Base plate of a robot's turning lower deck; two a year. Datum: slewing axis, X toward the arm.

- Slewing ring below: 24 M12 on 760 mm from 7.5°; 8 mm dowels at 90° and 270°. Its inner M12 screws, on 650 mm, are tightened from above.
- Upper ring's carrier stands on top, on the same 24 screws.
- Slew motor: 110 mm spigot at radius 252, 180°; M12 at ±62, ±62. Gear centres within 0.15 mm.
- Swivel: 125 mm body, central; four M10 on 155 mm from 45°.
- Swing cylinder: 35 mm pin at (150, −440), 68 kN.
- Valve block at (330, 430), turned −35°: M10 at ±110, ±45.
- Control box: M6 at (26, 540), (−146, 540).
- A 48 mm pin keeper above (−399, −472) is reached from below.
- Welded skirt: inside radius 700.
- Also welded on top: the arm bracket's two 20 mm webs, at y = ±90 from x = 420 outward, and the swing cylinder's 112 mm foot round its pin, with a gusset behind it.
- Tipping moment 14 kN m; rain collects.

Two bolted joints share this plate, the ring below and the carrier above, so both faces must be flat after the deck is welded. I plasma cut a 1,400 mm disc from 30 mm S355 and face 0.5 mm off each side after welding, which leaves 29 mm between the seats. On top only the carrier's seat, out to radius 402, can be faced, because the cylinder's foot begins at 409; outside the seat the plate stays 0.5 mm thicker than drawn.

The 24 screws pass through 13.5 mm holes and clamp carrier, floor and ring together. The worst one sees 4 × 14,000 / (24 × 0.76) = 3.1 kN. Motor, swivel, valve block and control box screw into threads in the plate, so no nuts are needed underneath.

The motor's register is bored to 110.05 mm, and with the ring's dowels it sets the gear centres. One 26 mm hole at radius 325 serves all the ring's inner screws: the deck is slewed over them one by one. A 64 mm hole reaches the keeper, and three 25 mm holes near the rim drain water.

The model, in CadQuery:

```python
"""Lower floor."""

import math
import cadquery as cq


def polar(r, degrees):
    return r * math.cos(math.radians(degrees)), r * math.sin(math.radians(degrees))


def ring_of(d, count, start=0):
    return [polar(d / 2, start + 360 * k / count) for k in range(count)]


def grid(xs, ys):
    return [(x, y) for x in xs for y in ys]


PIN = 35
CLEAR = {3: 3.4, 4: 4.5, 5: 5.5, 6: 6.6, 8: 9, 10: 11, 12: 13.5}
SEAT_STOCK = 0.5  # ground off every face that seats a slewing ring, after welding
MODULE = 6
RING_TEETH = 96
PINION_TEETH = 12
INNER_BOLTS, OUTER_BOLTS = ring_of(650, 24, 7.5), ring_of(760, 24, 7.5)
OUTER_DOWELS = ring_of(760, 2, 90)
DOWEL_HOLE = 8.1
REGISTER_PLAY = 0.05
WRENCH_HOLE = 26  # in each floor, over the inner bolts, which are slewed under it one by one
DRIVE_R = MODULE * (RING_TEETH - PINION_TEETH) / 2
DRIVE_SPIGOT = 110
DRIVE_BOLTS = grid((62, -62), (62, -62))
SWIVEL_D = 125
SWIVEL_BOLTS = ring_of(155, 4, 45)
DECK_R = 710
SKIRT_T = 10
LOWER_FLOOR_T = 30 - 2 * SEAT_STOCK
LOWER_AZIMUTH, UPPER_AZIMUTH = -32, -105
LOWER_DRIVE_AT = 180
SWING_ANCHOR = (150, -440)
HAND_HOLES = (52, 96)
VALVE_FEET = grid((110, -110), (45, -45))
LOWER_VALVES = cq.Location((330, 430, 0), (0, 0, 1), -35)
LOWER_NODE = cq.Location((-60, 540, 0), (0, 0, 1), 180)
NODE_EARS = [(86, 0), (-86, 0)]
POST_ANCHOR = (335, -520)
DRAINS = ring_of(1340, 3, 75)


def plate(d, t, holes=()):
    """A flat round plate; holes are (diameter, places). It stands on the XY plane."""
    outline = cq.Workplane("XY").circle(d / 2)
    for hole_d, places in holes:
        outline = outline.pushPoints(places).circle(hole_d / 2)
    return outline.extrude(t)


def spread(place, points):
    """Where the points of a placed unit fall in plan."""
    return [(place * cq.Location(cq.Vector(x, y, 0))).toTuple()[0][:2] for x, y in points]


def turn(degrees):
    return cq.Location((0, 0, 0), (0, 0, 1), degrees)


def stage_holes(azimuth, wrench_at):
    motor = turn(azimuth) * cq.Location(cq.Vector(DRIVE_R, 0, 0))
    return [
        (CLEAR[12], OUTER_BOLTS),
        (DOWEL_HOLE, OUTER_DOWELS),
        (WRENCH_HOLE, [polar(math.hypot(*INNER_BOLTS[0]), wrench_at)]),
        (SWIVEL_D + 1, [(0, 0)]),
        (10, SWIVEL_BOLTS),
        (DRIVE_SPIGOT + REGISTER_PLAY, spread(motor, [(0, 0)])),
        (12, spread(motor, DRIVE_BOLTS)),
    ]


def make_lower_floor():
    holes = [
        (PIN, [SWING_ANCHOR]),
        (10, spread(LOWER_VALVES, VALVE_FEET)),
        (6, spread(LOWER_NODE, NODE_EARS)),
        (25, DRAINS),
        (64, spread(turn(UPPER_AZIMUTH - LOWER_AZIMUTH), [POST_ANCHOR])),  # reaches the keeper under the upper deck
    ]
    return plate(2 * (DECK_R - SKIRT_T), LOWER_FLOOR_T, stage_holes(LOWER_DRIVE_AT, HAND_HOLES[1]) + holes)


result = make_lower_floor()
```
